- Last gear of a toy's drive, which also carries the track's drive wheel.
- Heights in mm along its axis, outward from the vehicle's middle.
- Meshes at 17.7 centre distance with a 13-tooth gear, module 0.6, 20 degrees, profile shift +0.3, between heights 30.6 and 37.7. Ratio 3.54:1.
- A larger gear on that same neighbour, tip radius 12.4, turns between 26.6 and 30.6.
- Housing: inner wall at 25.5, outer wall at 38.5. Outer bearing bore 8.3 at the wall, narrowing to 8.15 at its end at 46.
- A 4 mm spring-steel rod lies on the axis, up to height 62.
- Wheel: hexagon socket from 50 to 74.5, 7.0 across flats at its mouth, narrowing to 6.56 at its floor. A 3 x 12 screw with its head at 76.5 holds it on.
- Torque 0.23 N m at stall, 1,125 rpm.
- Landing: 327 N at height 67.5.
- Greased. 200,000 a year.

Gear, shaft and wheel seat in one moulding save two joints that would have to carry the stall torque. Acetal suits all three: it slides well and moulds accurate teeth.

The ratio gives 46 teeth. At stall a tooth carries 0.23 / 0.0138 = 17 N over a 5.2 mm face, which is light. The disc is hollowed to a 2 mm web, so it cools evenly and stays round.

The shaft is 8 mm across. Below the disc it passes the neighbour's large gear, whose teeth come within 5.3 mm of the axis.

The landing gives 327 x 18.5 = 6,050 N mm at the hexagon's foot. The plastic alone would see about 216 MPa there and break. So the shaft has a bore that narrows to 4.2 mm, close round the steel rod, which takes the bending.

The hexagon is 6.8 mm across flats at its foot and 6.36 mm at its end. It tapers with the wheel's socket, and so has 0.2 mm of play all along. The screw's hole stops 1.3 mm short of the rod's bore and gives 10 mm of thread.

The model, in FreeCAD:

```python
"""Output gear."""

import math
import FreeCAD as App
import Part
from FreeCAD import Vector

LEAD_IN = 0.5
WIDE_PILOT_D = 2.4
RUN_PLAY = 0.2
END_PLAY = 0.3
MODULE_2 = 0.6
OUTPUT_TEETH = 46
SHIFT, BACKLASH = 0.3, 0.12
CASE_Z = 24
COVER_Z = 40
CASE_WALL = 1.5
OUTPUT_Z = (32.2, 37.4)
SHAFT_D = 8
SHAFT_END = 74.5
HEX_AF = 6.8
HEX_FROM = 49
ROD_D, ROD_L = 4, 124


def polar(r, angle, z=0):
    return Vector(r * math.cos(math.radians(angle)), r * math.sin(math.radians(angle)), z)


def pilot(z0, z1, d):
    """A cored hole for a thread-forming screw, with its lead-in."""
    way, taper = math.copysign(1, z1 - z0), abs(z1 - z0) * math.tan(math.radians(0.5))
    mouth = d / 2 + min(taper / 2, 0.04)
    steps = [(0, z0 - way), (d / 2 + 0.3, z0 - way), (d / 2 + 0.3, z0), (mouth, z0 + way * LEAD_IN), (mouth - taper, z1), (0, z1)]
    return turned(steps)


def turned(profile):
    """A profile of (radius, z) revolved about z."""
    points = [Vector(x, 0, z) for x, z in profile]
    face = Part.Face(Part.makePolygon(points + points[:1]))
    return face.revolve(Vector(0, 0, 0), Vector(0, 0, 1), 360)


def hexagon(across, z):
    points = [polar(across / math.sqrt(3), 60 * n, z) for n in range(6)]
    return Part.makePolygon(points + points[:1])


def teeth(module, count, shift):
    """An involute spur gear's outline at 20 degrees, with a tooth on +x."""
    pressure, pitch = math.radians(20), module * count / 2
    base, tip, root = pitch * math.cos(pressure), pitch + module * (1 + shift), pitch - module * (1.25 - shift)
    involute = lambda a: math.tan(a) - a
    thick = module * (math.pi / 2 + 2 * shift * math.tan(pressure)) - BACKLASH / 2
    half = lambda r: math.degrees(thick / (2 * pitch) + involute(pressure) - involute(math.acos(min(1, base / r))))
    radii, step, edges = (root, (max(root, base) + tip) / 2, tip), 360 / count, []
    for k in range(count):
        up, down = ([polar(r, k * step + way * half(r)) for r in radii] for way in (-1, 1))
        after = polar(root, (k + 1) % count * step - half(root))
        edges += [
            Part.Arc(*up).toShape(),
            Part.LineSegment(up[2], down[2]).toShape(),
            Part.Arc(*down[::-1]).toShape(),
            Part.LineSegment(down[0], after).toShape(),
        ]
    return Part.Wire(edges)


low, top = OUTPUT_Z
r, foot, bore = SHAFT_D / 2, CASE_Z + CASE_WALL + 0.2, (ROD_D + RUN_PLAY) / 2

gear = Part.Face(teeth(MODULE_2, OUTPUT_TEETH, -SHIFT)).extrude(Vector(0, 0, top - low))
gear.translate(Vector(0, 0, low))
gear = gear.cut(turned([(3, low - 1), (11.4, low - 1), (11.2, top - 2), (3, top - 2)]))

shaft = turned([
    (0, foot),
    (r - 0.1, foot),
    (r + 0.05, top - 1),
    (r + 1.5, top - 1),
    (r + 1.45, COVER_Z - CASE_WALL - 0.2),
    (r + 0.05, COVER_Z - CASE_WALL - 0.2),
    (r - 0.05, HEX_FROM),
    (0, HEX_FROM),
])
gear = gear.fuse(shaft).removeSplitter()

# The hexagon's sides lean in by half a degree
lean = (SHAFT_END - HEX_FROM) * math.tan(math.radians(0.5))
drive = Part.makeLoft([hexagon(HEX_AF, HEX_FROM), hexagon(HEX_AF - 2 * lean, SHAFT_END)], True, True)
gear = gear.fuse(drive).removeSplitter()

gear = gear.cut(turned([
    (0, foot - 1),
    (bore + 0.9, foot - 1),
    (bore + 0.33, foot + 0.4),
    (bore, ROD_L / 2 + END_PLAY),
    (0, ROD_L / 2 + END_PLAY),
]))
gear = gear.cut(pilot(SHAFT_END, ROD_L / 2 + 1.6, WIDE_PILOT_D))

result = gear.removeSplitter()
Part.show(result)
```
